We have an aluminium upright, 200 mm wide, 20 thick and 375 tall, on a flat foot. A press head hangs from its top, in front. When the head meets an obstacle, the upright is bent backward by 53 N m over its whole height. Two braces behind it are to share this; please design one.

The datum is the corner between the upright's back face and the foot's top. The foot reaches 65 mm back. One M6 screw comes up through it 37 mm back. Two M6 screws come through the upright, 70 and 250 mm above the foot. All three stand 11.5 mm proud.

The brace's middle plane is 12 mm in from the upright's side edge, and it must not stick out past that edge. 40 a year.

Alone, the upright would lean back 0.4 mm at the top: 52,800 × 375² / (2 × 69,000 × 133,000). A plate standing edge-on behind it is far stiffer for little metal.

Each brace takes half the moment, 26 N m. Its two upright screws are 180 mm apart, so they carry a couple of about 150 N. Bending in the brace grows from nothing at the upper screw to 26 N m at the lower one, so the plate tapers: 65 mm deep at the foot, the whole depth available, and 20 mm at the top, 305 mm up. At the lower screw it is 55 mm deep and sees under 5 MPa.

It is 15 mm thick. That leaves 4.5 mm of wall each side of an M6 thread and keeps the brace inside the upright's edge. The threads are 14 mm deep and made in a jig. The profile is milled from 6061 plate, with an 8 mm radius on the outer top corner, and anodised.

The part in OpenSCAD (millimetres):

```openscad
/*
Head gusset, drawn lying on its side: x runs back, y up and z through the thickness. The brief's datum corner is at x = 163, y = 20.
*/

$fn = 96;

PITCH = 1;  // M6, ISO 261 coarse
TAP_DRILL = 5;
FOOT_T = 20;
GUSSET_T = 15;
HEAD_X = 143;
UPRIGHT_T = 20;
HEAD_BACK = HEAD_X + UPRIGHT_T;
HEAD_FOOT_X = 228;
HEAD_GUSSET_TOP = 325;
HEAD_GUSSET_TOP_W = 20;
HEAD_GUSSET_SCREWS = [90, 270];
HEAD_GUSSET_FOOT_SCREW = 200;
SCREW_D = 6;
THREAD_DEPTH = 14;
CORNER_R = 8;
eps = 0.01;

module drill(d, depth) {
    translate([0, 0, -depth])
        cylinder(d = d, h = depth + eps);
}

// A blind thread, with three pitches of tap drill under it.
module tap(m, depth) {
    drill(m, depth);
    drill(TAP_DRILL, depth + 3 * PITCH);
}

// The tapered plate's profile, with its top corner rounded towards the toe.
module outline(back, toe, top, top_w, r) {
    rise = top - FOOT_T;
    run = toe - back - top_w;
    slope_len = norm([run, rise]);
    // Centre of the arc that touches the top and the sloping edge
    corner_x = back + top_w + r * (run - slope_len) / rise;

    hull() {
        polygon([[back, FOOT_T], [toe, FOOT_T], [back, top]]);
        translate([corner_x, top - r])
            circle(r);
    }
}

// A tapered plate that stands on a foot with its upright edge at back, tapped in both edges.
module gusset(back, toe, top, top_w, m, screws, foot_screw) {
    difference() {
        linear_extrude(GUSSET_T)
            outline(back, toe, top, top_w, CORNER_R);

        for (y = screws)
            translate([back, y, GUSSET_T / 2])
                rotate([0, -90, 0])
                    tap(m, THREAD_DEPTH);

        translate([foot_screw, FOOT_T, GUSSET_T / 2])
            rotate([90, 0, 0])
                tap(m, THREAD_DEPTH);
    }
}

gusset(HEAD_BACK, HEAD_FOOT_X, HEAD_GUSSET_TOP, HEAD_GUSSET_TOP_W, SCREW_D, HEAD_GUSSET_SCREWS, HEAD_GUSSET_FOOT_SCREW);
```
